- Core of a slip clutch that passes a sprocket's torque to a shaft and lets go at 24 N m.
- Datum: the sprocket's mid-plane; plus is toward a shaft bearing that starts at +9.6 mm.
- Shaft 12.7 mm, key 3.175 mm square, from +4.5 to −33.5. The hub must not creep along it.
- Stack that it carries: a 1.5 mm lining each side of the 9.1 mm sprocket, both 37 mm outside and 22.2 inside; then toward minus a 4.5 mm pressure ring, two disc springs (22.4 bore, 5.04 together when fitted) and an M22 × 1 nut 9.6 high.
- The sprocket turns on a bush of 22.0 mm bore, 8 long, put on from the minus end.
- Clamping force 2.3 kN. The ring must follow 1 mm of wear, and a slip must never turn the nut.
- The chain reaches in to 19.2 mm from the axis.
- Yearly: 100.

All faces that clamp or guide the sprocket must run true with the bore, so thread, journal, friction face and bore are turned in one chucking from C45. The hub is blackened.

A 37 mm flange, 3 mm thick, backs the first lining. It ends at +9.05, short of the bearing, and stays inside the chain.

The journal is 21.96 mm, a running fit in the 22.0 mm bush. The sprocket has to pass the M22 thread first, so the thread is cut to 6g, which keeps its crests just under 22 mm and lets the bush by.

Two flats, 19 mm apart, stop the pressure ring from turning, so a slip cannot unscrew the nut. They run from the minus end to 1 mm beyond the ring's fitted face, which gives the wear travel, and so stop 1 mm short of the bush.

The keyway leaves 3.1 mm of wall at the journal and about 2.5 under the thread. The 20.7 mm tail behind the nut takes two M3 set screws, which fix the hub along the shaft.

CAD program (CadQuery, mm):

```python
"""Clutch hub. Keyed to the arm shaft. Its flange backs one lining, and its two flats drive the pressure ring behind the other."""

import cadquery as cq

BOSS_D = 24
SHAFT_FIT = 12.73
KEY_W = 3.175
KEYWAY_TO = 7.85
CHAMFER = 0.5
ROW_PITCH = 6.4
ROW_T = 2.7
ROWS_W = ROW_PITCH + ROW_T
CLUTCH_D = 37
CLUTCH_L = 43.5
CLUTCH_FLANGE_T = 3
CLUTCH_FLATS = 19
CLUTCH_HUB_D, CLUTCH_PITCH, CLUTCH_THREAD_L, CLUTCH_TAIL_D, CLUTCH_TAIL_L = 22, 1, 14, 20.7, 8  # M22 x 1
CLUTCH_SCREW_D = 3
CLUTCH_JOURNAL_D = 21.96  # 22 e8: a running fit in the sprocket's bush once that is pressed in; the thread is 6g, and lets the bush pass
LINING_T = 1.5
LINING_WEAR = 1
FLANGE_Z = ROWS_W / 2 + LINING_T  # these are counted from the chain's middle
CLUTCH_END = FLANGE_Z + CLUTCH_FLANGE_T - CLUTCH_L
CLUTCH_SCREW_Z = CLUTCH_END + CLUTCH_TAIL_L / 2
FLATS_Z = LINING_WEAR - FLANGE_Z
SIDES = (-1, 1)


def set_screw_holes(z, d=4):
    """Tapped: one over the key on +x, and one onto the shaft, which takes up the bore's play."""
    over_key = cq.Workplane("YZ", origin=(0, 0, z)).circle(d / 2).extrude(BOSS_D)
    onto_shaft = cq.Workplane("XZ", origin=(0, 0, z)).circle(d / 2).extrude(-BOSS_D)
    return over_key.union(onto_shaft)


def clutch_hub_profile():
    """Radius and height from the tail's end over thread and journal to the flange's back."""
    tail, hub, rim, thread = CLUTCH_TAIL_D / 2, CLUTCH_HUB_D / 2, CLUTCH_D / 2, CLUTCH_END + CLUTCH_TAIL_L
    back, seat, run_out = FLANGE_Z + CLUTCH_FLANGE_T, CLUTCH_JOURNAL_D / 2, thread + CLUTCH_THREAD_L
    return [(tail - CHAMFER, CLUTCH_END), (tail, CLUTCH_END + CHAMFER), (tail, thread), (hub, thread + hub - tail), (hub, run_out),
            (seat, run_out + CLUTCH_PITCH), (seat, FLANGE_Z), (rim, FLANGE_Z), (rim, back - CHAMFER), (rim - CHAMFER, back)]


profile = clutch_hub_profile()
back = profile[-1][1]
flats = (
    cq.Workplane("XY", origin=(0, 0, FLATS_Z))
    .pushPoints([(0, s * CLUTCH_FLATS) for s in SIDES])
    .rect(CLUTCH_HUB_D, CLUTCH_FLATS)
    .extrude(-CLUTCH_L)
)
keyway = cq.Workplane("XY").box(KEYWAY_TO, KEY_W, 2 * CLUTCH_L, centered=(False, True, True))

result = (
    cq.Workplane("XZ")
    .polyline([(0, CLUTCH_END), *profile, (0, back)])
    .close()
    .revolve(360, (0, 0, 0), (0, 1, 0))
    .faces(">Z").workplane(origin=(0, 0, 0))
    .cskHole(SHAFT_FIT, SHAFT_FIT + 2 * CHAMFER, 90)
    .faces("<Z").workplane(origin=(0, 0, 0))
    .cskHole(SHAFT_FIT, SHAFT_FIT + 2 * CHAMFER, 90)
    .cut(flats)
    .cut(keyway)
    .cut(set_screw_holes(CLUTCH_SCREW_Z, CLUTCH_SCREW_D))
)
```
